This is the white upper body cover of an outdoor patrol robot, 100 a year, in sun, rain and -20 to 60 °C. With zero at the centre of the tower's opening (206 x 216 mm) on the flat plane of the 1 mm rubber pads, glued to steel rails, that support it, and y to the rear, 8 mm sleeves for M5 screws stand at x ±110, y -41, 44, 241 and 317, and at x 0, y ±117, while horn leads pass at (92, 297). Its lower edge meets another cover 74 mm below the plane, stepping down to 114 mm between y -422 and -458, and folds a foam seal there; it may fill 600 mm of width and run from y -510 to 430, and carries only knocks, since tower and horn stand on the sleeves.

A cover this large, at 100 a year, suits vacuum forming: one simple tool, and a 3 mm ASA sheet that keeps its colour in the sun. The process asks for a shape that leaves the tool, so the sides lean 8.5 degrees, nose and tail lean more, and the edges have 8 mm radii to limit thinning. A bowed nose and sloping shoulders stiffen the large faces.

The router trims the stepped lower edge, with a 0.5 mm gap to the cover below, and cuts the opening.

ASA grows more than the steel rails. So one round hole and one slot on the centre line locate the shell: the hole at x 0, y 117 is 8.2 mm, and the one at x 0, y -117 is a slot 8.2 mm wide and 11 mm long in y. The eight holes at x ±110 are 10.5 mm, with 1.25 mm of play all round.

Four 8.2 mm holes beside the opening, at y -41 and 44, would bind instead. Between the sleeves at x ±110 a change of 40 K moves the shell 220 x 0.000083 x 40 = 0.73 mm, but such holes give only 0.2 mm, and the 2.9 mm strips between them and the opening would take the strain. Strong sun on a 60 °C day can heat the shell to some 80 °C, 60 K above the workshop: the slot then moves 234 x 0.000083 x 60 = 1.2 mm of its 1.5 mm of play, and no other hole more than 228 x 0.000083 x 60 = 1.1 mm of its 1.25 mm. The 10.5 mm holes leave strips of only 1.75 mm beside the opening, but these don't carry that strain.

The part in CadQuery (millimetres):

```python
"""Upper shell. The brief's zero lies at y = 266, z = -3 here; z = 0 is the outside of the flat top."""

import cadquery as cq
from math import radians, tan

SHELL_WALL, SHELL_EDGE_R = 3, 8
DECK_HALF, CREASE_HALF, CREASE_DROP, SIDE_LEAN = 176, 272, 18, 8.5
NOSE_Y = -227
NOSE_DROP = 117
NOSE_BOW = 1800
NOSE_LEAN = 35
TAIL_Y, TAIL_BOW, TAIL_LEAN, TAIL_BEVEL = 678, 900, 11, 32
LEDGE_DROP = 77
RAMP_TOP_Y = -156
RAMP_FOOT_Y = -192
SEAM_GAP = 0.5
SHELL_HOLE, LIMITER_HOLE = 10.5, 8.2  # where a shell has room to grow in the sun, and where it is located
LIMITER_SLOT = 11  # length along y of the slot that keeps the shell straight
HORN_X = 110
HORN_Y = 545
HORN_FEET = 76
HORN_LEAD = (-18, 18)
HEAD_Y = 266
POST = 25
POST_AT = 85
DECK_RAIL_X = POST_AT + POST
DECK_OPENING = (206, 216)
TOWER_SCREW_Y, TOWER_GASKET_W = (225, 310), 18
DECK_SCREW_Y = (*TOWER_SCREW_Y, HORN_Y - HORN_FEET / 2, HORN_Y + HORN_FEET / 2)
CROSS_RAIL_Y = [HEAD_Y + s * (DECK_OPENING[1] + TOWER_GASKET_W) / 2 for s in (-1, 1)]


def beside(points, d):
    """The line that runs d to the left of a line through points."""
    lefts = [cq.Vector(a[1] - b[1], b[0] - a[0], 0).normalized() for a, b in zip(points, points[1:])]
    return [
        (cq.Vector(p[0], p[1], 0) + (m + n) * (d / (1 + m.dot(n)))).toTuple()[:2]
        for p, m, n in zip(points, lefts[:1] + lefts, lefts + lefts[-1:])
    ]


def mirrored(half):
    """Points on the +x side, and back along the -x side."""
    return [*half, *((-p[0], *p[1:]) for p in half[::-1])]


FORM_DEPTH = 260
NOSE_AXIS = cq.Location((0, NOSE_Y, -NOSE_DROP), (1, 0, 0), -NOSE_LEAN) * cq.Location((0, NOSE_BOW, 0))
TAIL_AXIS = cq.Location((0, TAIL_Y, -LEDGE_DROP), (1, 0, 0), TAIL_LEAN) * cq.Location((0, -TAIL_BOW, 0))
SEAM = [(-400, -NOSE_DROP), (RAMP_FOOT_Y, -NOSE_DROP), (RAMP_TOP_Y, -LEDGE_DROP), (800, -LEDGE_DROP)]


def side_x(drop):
    return CREASE_HALF + (drop - CREASE_DROP) * tan(radians(SIDE_LEAN))


def body_prism(inset):
    """The body's section between its bowed nose and tail."""
    half = [(side_x(FORM_DEPTH), -FORM_DEPTH), (CREASE_HALF, -CREASE_DROP), (DECK_HALF, 0)]
    prism = (
        cq.Workplane("XZ", origin=(0, 800, 0))
        .polyline(beside(mirrored(half), inset))
        .close()
        .extrude(1600)
    )
    for axis, r in ((NOSE_AXIS, NOSE_BOW), (TAIL_AXIS, TAIL_BOW)):
        bow = cq.Solid.makeCylinder(r - inset, 2000, cq.Vector(0, 0, -1000))
        prism = prism.intersect(cq.Workplane(obj=bow.moved(axis)))
    return prism


def upper_form(inset=0):
    """The outside of the shell, or with inset its inside, which the forming tool has."""
    bevel = TAIL_BOW - inset * 2 ** 0.5
    cone = cq.Solid.makeCone(bevel + 300, bevel - 400, 700, cq.Vector(0, 0, -300))
    cone = cone.moved(TAIL_AXIS * cq.Location((0, 0, LEDGE_DROP - TAIL_BEVEL)))
    return (
        body_prism(inset)
        .intersect(cq.Workplane(obj=cone))
        .edges()
        .filter(lambda e: e.Center().z > 30 - FORM_DEPTH)
        .fillet(SHELL_EDGE_R - inset)
    )


DECK_SCREWS = [(s * DECK_RAIL_X, y) for y in DECK_SCREW_Y for s in (1, -1)]
SLOT_SCREW, LOCATING_SCREW = [(0, y) for y in CROSS_RAIL_Y]  # before and behind the opening

below_seam = (
    cq.Workplane("YZ", origin=(-400, 0, 0))
    .polyline([*beside(SEAM, SEAM_GAP), (800, -FORM_DEPTH - 10), (-400, -FORM_DEPTH - 10)])
    .close()
    .extrude(800)
)

deck_opening = (
    cq.Workplane("XY", origin=(0, HEAD_Y, 0))
    .rect(*DECK_OPENING)
    .extrude(-10)
    .edges("|Z")
    .fillet(10)
)

shell = (
    upper_form()
    .cut(upper_form(SHELL_WALL))
    .cut(below_seam)
    .cut(deck_opening)
    .copyWorkplane(cq.Workplane("XY"))
    .pushPoints([LOCATING_SCREW])
    .circle(LIMITER_HOLE / 2)
    .cutBlind(-10)
    .pushPoints([SLOT_SCREW])
    .slot2D(LIMITER_SLOT, LIMITER_HOLE, 90)
    .cutBlind(-10)
    .pushPoints(DECK_SCREWS)
    .circle(SHELL_HOLE / 2)
    .cutBlind(-10)
    .pushPoints([(HORN_X + HORN_LEAD[0], HORN_Y + HORN_LEAD[1])])
    .circle(10 / 2)
    .cutBlind(-10)
)

result = shell
```
